- One of four hand latches that hold a filter basket up in a pool cleaner's hull.
- Datum: the axis of a fixed vertical pin, and the downward face of the basket plate that the latch holds. Depths run down.
- Pin: 6 mm across, ending at 4.7 mm depth. It stands on a post 8.6 mm across, whose end face is level with the datum face. A washer there backs two disc springs, 12.5 mm across, that need 1.2 mm of height and press the latch up with about 96 N.
- The plate's edge is 8.3 mm from the pin. The latch swings in a pocket of 19 mm reach, open below at 6.5 mm depth.
- Shut, it locks in a dimple 4.2 mm across and 0.45 mm deep, 14 mm from the pin.
- A fixed stop, 5 mm wide, stands 5 to 9 mm from the pin, square to the shut latch; it must end the travel both ways, 90 degrees apart.
- Load: 26 N down, basket full and undrained.
- Wet thumbs, chlorinated water.
- 16,000 a year.

Pin, washer and springs leave 3.5 mm for the latch's thickness, and that is enough. Even at the arm's tip, an 18 mm lever, 26 N bends the weakest section, through the pin's hole, with only about 36 MPa (26 × 18 / 13). If the plate's edge prises the latch about the far side of the post, the springs must hold 76 N (26 × (8.3 + 4.3) / 4.3). They press with 96 N, so an evenly loaded basket can't tilt it.

The arm reaches 18 mm, 1 mm short of the pocket's end. Turned through 90 degrees, only the hub, 8 mm in radius, faces the plate, and it clears the edge by 0.3 mm.

A quarter of the hub is cut away for the fixed stop, and its two sides end the travel. A rounded pip, 4 mm across and 0.4 mm high, sits in the plate's dimple. To open, the thumb forces it out against the springs. A rib 4 mm deep gives the thumb its hold and stands 1 mm below the pocket's mouth.

Acetal slides on pin and plate without grease and swells little in water. The moulding parts at its flat upper face and needs no slides.

The part in OpenSCAD (millimetres):

```openscad
// Latch. Z is the pin's axis and runs up; the brief's datum face lies at z = 24.
//
// Shut, the arm points to -X and the fixed stop stands on the +Y side.

$fn = 96;

LATCH_Z = 24;
LATCH_T = 3.5;
LATCH_L = 18;
LATCH_W = 11;
LATCH_HUB_R = 8;
LATCH_PIN_D = 6;
DETENT_R = 14;
DETENT_D = 4;
DETENT_H = 0.4;
LATCH_STOP_W = 5;
LATCH_STOP_FROM = 5;

eps = 0.01;
low = LATCH_Z - LATCH_T;

// A rib of that size at z0, that grows by its draft toward z1 and sinks eps into the part there.
module pad(length, width, z0, z1, r, draft) {
    h = z1 - z0 + eps;
    hull()
        for (x = [-1, 1], y = [-1, 1])
            translate([x * (length / 2 - r), y * (width / 2 - r), z0])
                cylinder(h = h, r1 = r, r2 = r + h * tan(draft));
}

// A detent's spherical cap on z = 0, with its foot eps below.
module pip(d, height) {
    r = (d * d / 4 + height * height) / (2 * height);
    half = asin(d / 2 / r);
    steps = 16;
    rotate_extrude()
        polygon(concat(
            [[0, -eps], [d / 2, -eps]],
            [for (i = [steps:-1:0])
                let (a = half * i / steps)
                [r * sin(a), height - r + r * cos(a)]]
        ));
}

module outline() {
    difference() {
        union() {
            difference() {
                union() {
                    circle(LATCH_HUB_R);
                    hull() {
                        circle(d = LATCH_W);
                        translate([LATCH_W / 2 - LATCH_L, 0])
                            circle(d = LATCH_W);
                    }
                }
                // the quarter in which the chassis's stop runs
                translate([-LATCH_STOP_W / 2, -LATCH_STOP_W / 2])
                    square(LATCH_L);
            }
            circle(LATCH_STOP_FROM - 0.25);
        }
        circle(LATCH_PIN_D / 2 + 0.15);
    }
}

union() {
    translate([0, 0, low])
        linear_extrude(LATCH_T)
            outline();
    // thumb rib
    translate([5 - LATCH_L, 0, 0])
        pad(9, 2.4, low - 4, low, 1, 2);
    translate([-DETENT_R, 0, LATCH_Z])
        pip(DETENT_D, DETENT_H);
}
```
